Outer cover for the right-hand tower of a premium desktop printer. Datum: the tower's inner face (x = 0, outward positive), its front (y = 0) and the table (z = 0).

- A steel frame inside fills x = 2 to 72, y = 24 to 178, up to z = 394.
- The gantry passes through the inner side at y = 123 to 143 and moves between z = 210 and 343. The cover must lift off over it.
- Floor and wires enter from the inner side below z = 28, y = 24 to 175.
- A flat back, 72 × 2 mm, is joined in for good at y = 181.5.
- Two M3 screws clamp the inner side at y = 170.5, z = 335 and 378.
- A cap sits on top at z = 396.
- Outside, a display is centred at y = 82, z = 335: board 108 × 72, M3 screws on 60 × 81 (y × z), plug behind.
- At most 80 wide and 190 deep.
- The shop's rolls can't go under nine times the sheet's thickness. 400 a year, no dies.

The cover is a U of 2 mm aluminium 5052, 76 mm wide and 185 mm deep, laser-cut flat with all its openings. The two front corners are rolled to an 18 mm outer radius, the tightest that the rolls allow in this sheet. The width leaves 2 mm between frame and outer wall.

The gantry's slot runs from y = 121 to 151 and up to z = 357, 14 mm above the highest position. It is open at the bottom, otherwise the cover couldn't lift off over the gantry. A wider opening, 30 mm high, passes floor and wires. The slot's edges carry small nibs, and the outer wall is relieved at its foot up to z = 8.

Eight short slots near the rear edges let the back be welded through from outside. Anodising follows, so cover and back get one finish.

The display's window is 107 × 71 mm, clear of the board's plug and screws. Four 4.2 mm holes around it take clinch nuts.

The model, in CadQuery:

```python
"""Right tower shell."""

import cadquery as cq

CLEAR = {2.5: 2.7, 3: 3.4, 4: 4.5}
CLINCH_HOLE = {3: 4.2, 4: 5.4}
SHEET = 2
WIRE_GAP_Z = 30  # top of the opening for floor and wires
TOWER_W, TOWER_D, HEIGHT = 76, 185, 400
TOWER_R = 9 * SHEET  # the least radius that the rolls give
CAP_T = 4
SHELL_Z = (0.5, HEIGHT - CAP_T)
ARCH = (33, 147, 8)  # relief between the feet: from, to, height
SLOT = (121, 151, 357)  # from, to, top
NIB_R, NIB_ZS = 1, (101, 189)  # on both edges of the slot
BACK_Y, WELD_L, WELD_ZS = 181.5, 10, [67 + 105 * k for k in range(4)]  # the back, and the slots through which it is welded
BRIDGE_SCREWS = [(170.5, 335), (170.5, 378)]
FRAME_Y = 24
DISPLAY_AT = (82, 335)
HOUSING_HOLES = (60, 81)
DISPLAY_BOARD = (108, 72)


def tower_shell():
    height = SHELL_Z[1] - SHELL_Z[0]
    inside = (
        cq.Workplane("XY", origin=(SHEET, SHEET, SHELL_Z[0]))
        .box(TOWER_W - 2 * SHEET, TOWER_D, height, centered=False)
        .edges("|Z and <Y")
        .fillet(TOWER_R - SHEET)
    )
    shell = (
        cq.Workplane("XY", origin=(0, 0, SHELL_Z[0]))
        .box(TOWER_W, TOWER_D, height, centered=False)
        .edges("|Z and <Y")
        .fillet(TOWER_R)
        .cut(inside)
    )

    front, back, high = ARCH
    arch = (
        cq.Workplane("YZ", origin=(TOWER_W, 0, 0))
        .polyline([
            (front - 9, -5), (back + 9, -5), (back + 9, SHELL_Z[0]), (back, SHELL_Z[0]),
            (back - high, high), (front + high, high), (front, SHELL_Z[0]), (front - 9, SHELL_Z[0]),
        ])
        .close()
        .extrude(-SHEET)
        .edges("|X")
        .edges(cq.selectors.BoxSelector((0, front - 1, 0), (TOWER_W + 1, back + 1, high + 1)))
        .fillet(5)
    )

    # the gantry's slot is open below, so that the shell lifts off
    slot = (
        cq.Workplane("YZ")
        .moveTo(SLOT[0], 0)
        .rect(SLOT[1] - SLOT[0], SLOT[2], centered=False)
        .extrude(SHEET)
        .edges("|X")
        .fillet(2)
    )
    wire_gap = (
        cq.Workplane("YZ")
        .moveTo(FRAME_Y - 2, -5)
        .rect(TOWER_D, WIRE_GAP_Z + 5, centered=False)
        .extrude(SHEET)
        .edges("|X")
        .fillet(2)
    )
    nibs = (
        cq.Workplane("YZ")
        .pushPoints([(y, z) for y in SLOT[:2] for z in NIB_ZS])
        .circle(NIB_R)
        .extrude(SHEET)
    )

    welds = (
        cq.Workplane("YZ")
        .pushPoints([(BACK_Y, z) for z in WELD_ZS])
        .slot2D(WELD_L + SHEET + 0.3, SHEET + 0.3, 90)
        .extrude(TOWER_W)
    )
    screws = cq.Workplane("YZ").pushPoints(BRIDGE_SCREWS).circle(CLEAR[3] / 2).extrude(SHEET)

    return shell.cut(arch).cut(slot.union(wire_gap).cut(nibs)).cut(welds).cut(screws)


# window behind the display
window = (
    cq.Workplane("YZ", origin=(TOWER_W, 0, 0))
    .center(*DISPLAY_AT)
    .rect(DISPLAY_BOARD[0] - 1, DISPLAY_BOARD[1] - 1)
    .extrude(-SHEET)
    .edges("|X")
    .fillet(3)
)
housing_holes = (
    cq.Workplane("YZ", origin=(TOWER_W, 0, 0))
    .center(*DISPLAY_AT)
    .rarray(*HOUSING_HOLES, 2, 2)
    .circle(CLINCH_HOLE[3] / 2)
    .extrude(-SHEET)
)

result = tower_shell().cut(window).cut(housing_holes)
```
